Design the drive sprocket for a rubber track. At 80 rpm the machine should do about 3 km/h.

The track has pockets at 57 mm pitch, measured on its cords, which lie 6 mm outside its inner face. Each pocket is 30 mm long at the mouth, 20 mm wide and 13 mm deep, with 12 degree flanks. The track wraps about 70 degrees of the sprocket. Mud gets packed in everywhere.

The gearbox shaft is 25 mm in diameter, with an 8 × 7 × 56 key, and runs 63 mm from its shoulder to its end. The track's centre is 32 mm from the shoulder. A screw with a 40 mm washer holds the sprocket on the shaft's end. Peak torque is 180 N·m in either direction. Two per machine, 600 a year.

Speed sets the tooth count: 11 × 57 mm × 80 rpm gives 3.0 km/h. The cords then run at a radius of 100 mm, so the track's inner face sits on a 94 mm radius.

Teeth are 12 mm high, 26 mm long at the root and 16 mm wide, with the pockets' 12 degree flanks. That leaves 2 mm at each flank and side and 1 mm at the tip, enough to use them as cast. Peak torque is 1,800 N at the cords. If one tooth takes it all at its tip, the root sees 12 MPa.

Ductile iron bears that and the stones. The sprocket is sand-cast with 2 degrees of draft from its mid-plane. Five 36 mm windows let mud out and save metal.

The hub is 50 mm in diameter, bored and broached for the key, which sees 100 MPa at peak. At 64 mm it is 1 mm longer than the shaft, so the washer clamps the hub and not the shaft's end.

The model, in CadQuery:

```python
"""Sprocket. The origin is on its axis at the track's centre, 32 mm from the shaft's shoulder; z runs along the shaft."""

from math import asin, atan2, cos, hypot, pi, radians, sin, tan
import cadquery as cq

DRAFT = 2
SPROCKET_R = 94
SPROCKET_TEETH = 11
TOOTH_H, TOOTH_ROOT, TOOTH_FLANK = 12, 26, 12  # at 180 N m the flanks lift the track with 380 N, about what friction holds
SPROCKET_W, SPROCKET_HUB, SPROCKET_WINDOWS, SPROCKET_WINDOW = 16, (50, 64), 5, (56, 36)
DRIVE_SHAFT = 25
DRIVE_KEY = (8, 7, 56)


def keyway(shaft, key, hub_depth, length):
    return cq.Workplane("XY").box(shaft / 2 + hub_depth, key[0], length, centered=(False, True, True))


def flanked(root, low, high):
    """Half widths of a tooth at two heights over its root."""
    return [root / 2 - h * tan(radians(TOOTH_FLANK)) for h in (low, high)]


def polar(r, angle):
    return r * cos(angle), r * sin(angle)


def sprocket_section(shrink, z):
    """The toothed outline at height z, every edge moved in by shrink."""
    foot, tip = flanked(TOOTH_ROOT - 2 * shrink, -4, TOOTH_H)
    r, top = SPROCKET_R - shrink, SPROCKET_R + TOOTH_H - shrink
    # half angles of a tooth at its tip and where its flanks meet the root circle
    flank = atan2(foot - tip, TOOTH_H - shrink + 4)
    root_angle = asin((top * sin(flank) + tip * cos(flank)) / r) - flank
    tip_r, tip_angle = hypot(top, tip), atan2(tip, top)
    pitch = 2 * pi / SPROCKET_TEETH

    section = cq.Workplane("XY", origin=(0, 0, z)).moveTo(*polar(r, -root_angle))
    for i in range(SPROCKET_TEETH):
        turn = i * pitch
        section = (
            section.lineTo(*polar(tip_r, turn - tip_angle))
            .lineTo(*polar(tip_r, turn + tip_angle))
            .lineTo(*polar(r, turn + root_angle))
            .threePointArc(polar(r, turn + pitch / 2), polar(r, turn + pitch - root_angle))
        )
    return section.close().val()


def sprocket_blank():
    lean, half, (hub_d, hub_l) = tan(radians(DRAFT)), SPROCKET_W / 2, SPROCKET_HUB
    web = cq.Solid.makeLoft([sprocket_section(0, 0), sprocket_section(half * lean, half)], True)
    hub = cq.Solid.makeCone(hub_d / 2 + hub_l / 2 * lean, hub_d / 2, hub_l / 2)
    window = cq.Solid.makeCone(SPROCKET_WINDOW[1] / 2, SPROCKET_WINDOW[1] / 2 + half * lean, half)
    windows = (
        cq.Workplane("XY")
        .polarArray(SPROCKET_WINDOW[0], 0, 360, SPROCKET_WINDOWS)
        .eachpoint(lambda loc: window.moved(loc))
    )
    return (
        cq.Workplane(obj=web)
        .union(cq.Workplane(obj=hub))
        .cut(windows)
        .edges(cq.selectors.NearestToPointSelector((0, 0, half)))
        .fillet(4)
        .mirror("XY", union=True)
    )


result = (
    sprocket_blank()
    .cut(cq.Workplane("XY").circle(DRIVE_SHAFT / 2).extrude(SPROCKET_HUB[1] / 2, both=True))
    .faces("<Z or >Z")
    .edges(cq.selectors.RadiusNthSelector(0))
    .chamfer(0.8)
    .cut(keyway(DRIVE_SHAFT, DRIVE_KEY, 3.3, SPROCKET_HUB[1]))
)
```
